- A lamp's glass ball screws into a metal cup by a brass collar. This part lies under the collar, stops it softly and keeps it from working loose.
- Datum: the cup's floor. The recess there is 80.5 mm across and 4 mm high, with an M80 × 2 thread above it.
- The collar's lower end is a flat ring, 63 mm inside and 77.5 mm outside. It should come to rest 1.7 mm above the floor.
- An earth tag and a grommet stand on the floor, up to 30 mm from the axis.
- The ball and collar weigh 13 N. A light knock, about 1 N m, shouldn't turn them back; a hand should.
- The collar comes out only for a new bulb. Dry, close to room temperature.
- 150 a year.

To hold by friction, the part must push the collar up against its thread and keep pushing. Felt does this and needs no tool: it is cut from 2 mm sheet and glued to the floor.

At rest it is squeezed by 0.3 mm, or 15%. With a 2 mm pitch that takes the last 54° of turning, so the user feels the ball tighten gradually. I estimate some 50 N of push and 1 N m of hold, still to be tested.

The ring is 79.5 mm outside, 0.5 mm a side free in the recess. It is wider than the thread's crests, so it is flexed to pass them. The 68 mm bore clears the earth tag and grommet, and still leaves a band 4.75 mm wide under the collar.

The model, in FreeCAD:

```python
"""Cushion."""

import FreeCAD as App
import Part
from FreeCAD import Vector

CUSHION_BORE = 68
CUSHION_D = 79.5
CUSHION_T = 2
bore = CUSHION_BORE
outside = CUSHION_D
height = CUSHION_T

ring = Part.makeCylinder(outside / 2, height).cut(Part.makeCylinder(bore / 2, height))

result = ring
Part.show(result)
```
